Inside a motor's rear housing, a panel plug must be held with its axis parallel to the floor so that the cable's plug can be pushed on by hand; two such holders go into each motor, 6,000 a year. The plug's body is 22 mm square, it snaps into a 2 mm panel between a 26 mm wide flange and two latches that stand out 0.7 mm, and it arrives with its leads already fitted, each up to 2.8 mm thick. The plug's axis lies 20 mm above two pads with M4 threads, which are 16 mm apart and 12 mm from the panel's face, on the side of the plug's mouth, and the cover leaves 39 mm of height above the pads.

The plug's latches ask for a 2 mm panel, and the pads lie at right angles to it, so an angle bent from 2 mm galvanised sheet does the whole job. One stroke of a compound die cuts outline, window and holes, and one bend finishes it.

The window is 22.3 mm square. Even with the plug pushed to one side, the latch on the other side still overlaps the edge by 0.4 mm. Leads with a plug on their end cannot be threaded through a closed window, so a slit 8 mm wide runs from it to the top edge, and they are laid in from above.

The upright is 38 mm wide and 35 mm high. This leaves nearly 8 mm of metal beside the window and 4 mm above it, and stays under the cover. The foot is 20 mm long, with two 4.5 mm holes for the M4 screws.

CAD program (FreeCAD, mm):

```python
"""Plug bracket. Its foot lies on z = 0, and the plug goes through its upright along y."""

import FreeCAD as App
import Part
from FreeCAD import Vector

CLEAR = {4: 4.5, 5: 5.5, 6: 6.6, 8: 9}
PLUG_W = 22
PLUG_H = 20
BRACKET_W, BRACKET_T, BRACKET_H, BRACKET_FOOT, BRACKET_HOLES, BRACKET_R, WINDOW_PLAY, WINDOW_R = 38, 2, 35, 20, (8, -12), 2, 0.3, 1
WINDOW_SLIT = 8  # lets the leads of a finished plug into the window


def edges_at(shape, *centres):
    return [e for e in shape.Edges if any(e.CenterOfMass.distanceToPoint(c) < 1e-4 for c in centres)]


def plug_window(height):
    """The window for a plug, at a height of the bracket's upright, and the slit from there to its top."""
    w = PLUG_W + WINDOW_PLAY
    window = Part.makeBox(w, 2 * BRACKET_T, w, Vector(-w / 2, -BRACKET_T, height - w / 2))
    corners = [Vector(i * w / 2, 0, height + k * w / 2) for i in (-1, 1) for k in (-1, 1)]
    window = window.makeFillet(WINDOW_R, edges_at(window, *corners))
    slit = Part.makeBox(WINDOW_SLIT, 2 * BRACKET_T, BRACKET_H, Vector(-WINDOW_SLIT / 2, -BRACKET_T, height))
    return window.fuse(slit).removeSplitter()


points = [(-BRACKET_FOOT, 0), (BRACKET_T, 0), (BRACKET_T, BRACKET_H), (0, BRACKET_H), (0, BRACKET_T), (-BRACKET_FOOT, BRACKET_T)]
profile = Part.makePolygon([Vector(-BRACKET_W / 2, y, z) for y, z in points + points[:1]])
bracket = Part.Face(profile).extrude(Vector(BRACKET_W, 0, 0))
bracket = bracket.makeFillet(BRACKET_T, edges_at(bracket, Vector(0, 0, BRACKET_T)))
bracket = bracket.makeFillet(2 * BRACKET_T, edges_at(bracket, Vector(0, BRACKET_T, 0)))

corners = []
for x in (-BRACKET_W / 2, BRACKET_W / 2):
    corners += [Vector(x, -BRACKET_FOOT, BRACKET_T / 2), Vector(x, BRACKET_T / 2, BRACKET_H)]
bracket = bracket.makeFillet(BRACKET_R, edges_at(bracket, *corners))

holes = [Part.makeCylinder(CLEAR[4] / 2, BRACKET_T, Vector(k * BRACKET_HOLES[0], BRACKET_HOLES[1], 0)) for k in (-1, 1)]
for hole in holes:
    bracket = bracket.cut(hole)
bracket = bracket.cut(plug_window(PLUG_H))

result = bracket.removeSplitter()
Part.show(result)
```
